We need the cover that closes the lower front of a warehouse robot, between and above two wheels, over a drive board and its cables. Measure from the middle of the face, up from the rail and out from the mounting plate. The wheels are 160 mm across, centred at ±200 and 80 up. The board is 196 wide and 116 high, centred at 0 and 126 up. An M4 post ends 31 out at 0, 40 up. Above, the cover overlaps a battery panel whose flange lies 29.2 out and starts 258 up, with M4 threads at ±120 and ±240, 266 up; 7.6 mm screw heads stand on it at 0 and ±94. The panel's raised field starts 277 up. Nothing may pass 37 out. A sensor up to 16 deep looks down at the rail from behind the foot. Make 1,000 a year.

A large, thin shell at 1,000 a year suits thermoforming: one mould, then a router for the edges. I use ABS with a 2.5 mm wall, 3° of draft and 5.5 mm outer edges, so the sheet draws without tearing.

The face lies 33.5 mm out. With a 0.8 mm rubber washer and a low M4 head it reaches 36.5 mm. The outline is a T: arches with 88 mm corners pass the tyres with at least 12 mm to spare, and the stem between them covers the board. The rim stops 20.5 mm from the plate, so the sensor's view passes behind it.

At the top, a 509 mm wide tab steps back onto the panel's flange and ends 274 mm up, short of the raised field. Four screws hold it there, and one holds the stem. Three 9 mm holes clear the panel's own screw heads.

CAD program (OpenSCAD, mm):

```openscad
// Front wheel cover.

$fn = 96;
eps = 0.01;

HALF_X = 377;
CLEAR_4 = 4.5;  // screw holes
SILL = 645;
BAR = 16;
BAR_DEPTH = 28;
PANEL_Z = 258;
PANEL_SHEET = 1.2;
LOW_BAR_Z = PANEL_Z + BAR / 2;
PANEL_PITCH = 94;
PANEL_LOW_SCREWS = [for (k = [-1:1]) k * PANEL_PITCH];
COVER_TAB_SCREWS = [-240, -120, 120, 240];
COVER_FACE = 33.5;
COVER_WALL = 2.5;
COVER_DRAFT = 3;
COVER_EDGE = 5.5;
COVER_BACK = 20.5;

// outline of the wheel cover
HALF = 292;
TOP = 257;
EAR = 174;
STEM = 108;
FOOT = 26;
TOP_R = 18;
EAR_R = 20;
ARCH_R = 88;
FOOT_R = 14;

COVER_TAB = [510, 274];  // width, top
TAB_EDGE = 4;
WHEEL_STEM_SCREW = [0, 40];

function mirrored(points) = concat(
    points,
    [for (i = [len(points) - 1:-1:0]) [-points[i].x, points[i].y]]
);

// Points of an arc about (x, y); large arcs get finer steps.
function arc(x, y, r, from, to) =
    let (steps = (r > 50 ? 2 : 1) * $fn / 4)
    [for (i = [0:steps])
        let (a = from + (to - from) * i / steps)
        [x + r * cos(a), y + r * sin(a)]];

// Outline of a cover with two wheel arches.
function tee(inset) = mirrored(concat(
    arc(STEM - FOOT_R, FOOT + FOOT_R, FOOT_R - inset, -90, 0),
    arc(STEM + ARCH_R, EAR - ARCH_R, ARCH_R + inset, 180, 90),
    arc(HALF - EAR_R, EAR + EAR_R, EAR_R - inset, -90, 0),
    arc(HALF - TOP_R, TOP - TOP_R, TOP_R - inset, 0, 90)
));

// Drafted side that rounds over into the face, as [distance inwards, z].
function side(face, r, deeper) =
    let (
        slope = tan(COVER_DRAFT),
        z = face - r,
        x = slope * (z - COVER_BACK) + r / cos(COVER_DRAFT),
        steps = 16
    )
    concat(
        [[-slope * deeper, COVER_BACK - deeper]],
        [for (i = [0:steps])
            let (a = COVER_DRAFT + (90 - COVER_DRAFT) * i / steps)
            [x - r * cos(a), z + r * sin(a)]]
    );

// Extrudes an XZ profile from y0 to y1.
module along_y(y0, y1) {
    translate([0, y1, 0])
        rotate([90, 0, 0])
            linear_extrude(height = y1 - y0)
                children();
}

// Holes that go down from the cover's face.
module holes(points, d, depth) {
    for (p = points)
        translate([p.x, p.y, COVER_FACE - depth])
            cylinder(d = d, h = depth + eps);
}

// The solid under a formed cover's outer face (inset 0) or inner face; deeper runs it on past the rim.
module cover_form(inset, deeper) {
    levels = side(COVER_FACE - inset, COVER_EDGE - inset, deeper);
    rings = [for (s = levels) tee(inset + s.x)];
    n = len(rings[0]);
    last = len(levels) - 1;

    polyhedron(
        points = [for (k = [0:last]) for (p = rings[k]) [p.x, p.y, levels[k].y]],
        faces = concat(
            [[for (i = [0:n - 1]) i]],
            [for (k = [0:last - 1]) for (i = [0:n - 1])
                [k * n + i, (k + 1) * n + i, (k + 1) * n + (i + 1) % n]],
            [for (k = [0:last - 1]) for (i = [0:n - 1])
                [k * n + i, (k + 1) * n + (i + 1) % n, k * n + (i + 1) % n]],
            [[for (i = [n - 1:-1:0]) last * n + i]]
        ),
        convexity = 6
    );
}

module wheel_cover_form(inset, deeper = 0) {
    half = COVER_TAB.x / 2 - inset;
    face = BAR_DEPTH + PANEL_SHEET + (COVER_WALL - inset);

    union() {
        cover_form(inset, deeper);
        along_y(TOP - 12, COVER_TAB.y + deeper)
            polygon(mirrored([for (s = side(face, TAB_EDGE - inset, deeper)) [half - s.x, s.y]]));
    }
}

module front_wheel_cover() {
    difference() {
        wheel_cover_form(0);
        wheel_cover_form(COVER_WALL, 2);

        // the tab lies on the battery panel
        along_y(TOP, SILL)
            translate([-HALF_X, 0])
                square([2 * HALF_X, BAR_DEPTH + PANEL_SHEET]);

        holes(concat([for (x = COVER_TAB_SCREWS) [x, LOW_BAR_Z]], [WHEEL_STEM_SCREW]), CLEAR_4, 10);
        holes([for (x = PANEL_LOW_SCREWS) [x, LOW_BAR_Z]], 9, 10);
    }
}

front_wheel_cover();
```
